- Leads the heat of six motor transistors on a circuit board into an aluminium plate below it, inside a robot joint.
- Datum: the joint's axis on the plate's top. The board's underside is 12 mm above.
- The hot strip under the transistors is 41 mm long in x, centred, and lies from y −38.5 to −32.5.
- A soft insulating pad, 6 W/mK, goes between this part and the board. It is 1.5 mm thick and should be pressed to 1.2 mm.
- The plate has M3 threads at x ±12, y −44.
- Room: a brake part turns within 28.1 mm of the axis; the housing's bore is 55 mm in radius.
- The motor draws 11.8 A rms at rated torque.
- 15,000 a year.

Heat should go straight down, so a solid rib stands exactly under the hot strip, 6 mm thick and 41 mm long. Its height is 12 − 1.2 = 10.8 mm, which presses the pad as asked.

At about 200 W/mK the rib resists with 0.0108 / (200 x 0.000246) = 0.22 K/W, against 0.8 K/W for the pad. A thicker rib would gain little.

The screws lie outward of the strip, so a foot 4 mm high runs out to y −48.5. Rib and foot make an L that is the same all along. That suits an extruded section in 6063-T6, sawn to length and drilled with two 3.4 mm holes. Its edges are rounded by 0.5 mm.

The rib's inner face stays 4.4 mm clear of the turning brake part. The foot's outer corners lie about 52.7 mm from the axis, inside the housing's bore.

CAD program (CadQuery, mm):

```python
"""Heat bridge. It leads the inverter's heat from the vias under its six transistors into the bearing plate, and so to the housing."""

import cadquery as cq

BOARD_POST = 12
BRIDGE_L, BRIDGE_RIB, BRIDGE_TOE, BRIDGE_FOOT = 41, (-38.5, -32.5), -48.5, 4  # heat bridge under the large inverter
BRIDGE_SCREWS = ((-12, -44), (12, -44))
PAD_FITTED = 1.2
CLEARANCE = {2: 2.2, 3: 3.4, 4: 4.5, 6: 6.6}

BRIDGE_H = BOARD_POST - PAD_FITTED


def bridge_section():
    """(y, z) from the bearing plate's top."""
    back, front = BRIDGE_RIB
    return (
        cq.Sketch()
        .polygon([
            (BRIDGE_TOE, 0), (front, 0), (front, BRIDGE_H), (back, BRIDGE_H),
            (back, BRIDGE_FOOT), (BRIDGE_TOE, BRIDGE_FOOT), (BRIDGE_TOE, 0),
        ])
        .vertices()
        .fillet(0.5)
    )


screw_holes = cq.Workplane("XY").pushPoints(BRIDGE_SCREWS).circle(CLEARANCE[3] / 2).extrude(BRIDGE_FOOT)

bridge = (
    cq.Workplane("YZ", origin=(-BRIDGE_L / 2, 0, 0))
    .placeSketch(bridge_section())
    .extrude(BRIDGE_L)
    .cut(screw_holes)
)

result = bridge
```
